This is the front cap of an air chuck that grips 1.9 mm plastic tube. A piston pushes a hardened four-finger collet forward into the cap, which must close the fingers and let them go again, thousands of times.

All lengths are from the cap's back face, which sits on the chuck's front plate.

- A threaded sleeve, M16 × 1, stands 8 mm into the cap.
- With the chuck open, the collet's cone lies from 10.5 to 20, tapering from 9.76 to 6.41 diameter, 10 degrees to the axis. Its bore is then 2.0. It moves 1.2 forward to grip. Its tip stands out in front.
- Push: 980 N from the piston at 8.3 bar, plus 440 N from the tube.

The cap comes off with a 22 mm spanner when the collet is changed. Dry, clean room; 60 a year.

The cap is a wedge seat on a thread. Free-cutting brass C360 suits it: a hardened steel collet slides on brass without seizing, and the cap is the cheaper of the two to replace. Taper and thread are cut in one chucking, so the fingers close on the chuck's axis.

The seat runs from 12 to 19 and narrows from 9.27 to 6.8 at the collet's own 10 degrees. The open collet has 0.04 of play across; its 1.2 stroke takes that up and would then close it by 0.38. From its 2.0 bore to the tube is only 0.1, so it grips after about 0.4 of stroke, well before the end.

At 1,420 N of push and 0.1 friction the fingers press outward with 1,420 / tan 15.7° = 5 kN. Over the seat's 177 mm² that is about 29 MPa, and a little more with the gaps between the fingers taken off.

The thread is 9 deep, so the cap seats on the plate before the sleeve bottoms. Outside it is 25 across and 20 long, with two flats 22 apart over the front 8.

CAD program (FreeCAD, mm):

```python
"""Nose cap."""

import math

import FreeCAD as App
import Part
from FreeCAD import Vector

NOSE_D, NOSE_L, NOSE_FLATS, NOSE_THREAD = 25, 20, 22, 16
TAPER, TAPER_ANGLE, TAPER_D = (12, 19), 10, 6.8  # where the collet's seat begins and ends, from the nose cap's back; half angle; small end
NOSE_RECESS = 11
SIDES = (-1, 1)


def turned(profile):
    """A body of revolution about z, from corners (diameter, z)."""
    points = [Vector(d / 2, 0, z) for d, z in profile]
    face = Part.Face(Part.makePolygon(points + points[:1]))
    return face.revolve(Vector(0, 0, 0), Vector(0, 0, 1), 360)


def grooved(d, root, z0, z1):
    return [(d, z0), (root, z0), (root, z1), (d, z1)]


def spanner_flats(body, across, z0, z1):
    for side in SIDES:
        x0 = min(side * across / 2, side * across)
        body = body.cut(Part.makeBox(across / 2, 2 * across, z1 - z0, Vector(x0, -across, z0)))
    return body


SLEEVE_IN_CAP = 8


def taper_d(z):
    """Diameter of the collet's seat, z from the nose cap's back."""
    return TAPER_D + 2 * (TAPER[1] - z) * math.tan(math.radians(TAPER_ANGLE))


NOSE_OUT = [(NOSE_D - 1, 0), (NOSE_D, 0.5), *grooved(NOSE_D, NOSE_D - 0.8, 2, 2.9), *grooved(NOSE_D, NOSE_D - 0.8, 4, 4.9), (NOSE_D, NOSE_L - 0.5), (NOSE_D - 1, NOSE_L)]
NOSE_IN = [(NOSE_THREAD, 0), (NOSE_THREAD, SLEEVE_IN_CAP + 1), (NOSE_THREAD - 1, SLEEVE_IN_CAP + 1), (NOSE_THREAD - 1, TAPER[0]), *[(taper_d(z), z) for z in TAPER], (NOSE_RECESS, TAPER[1]), (NOSE_RECESS, NOSE_L)]

cap = turned(NOSE_OUT + NOSE_IN[::-1])
cap = spanner_flats(cap, NOSE_FLATS, NOSE_L - 8, NOSE_L)

result = cap
Part.show(result)
```
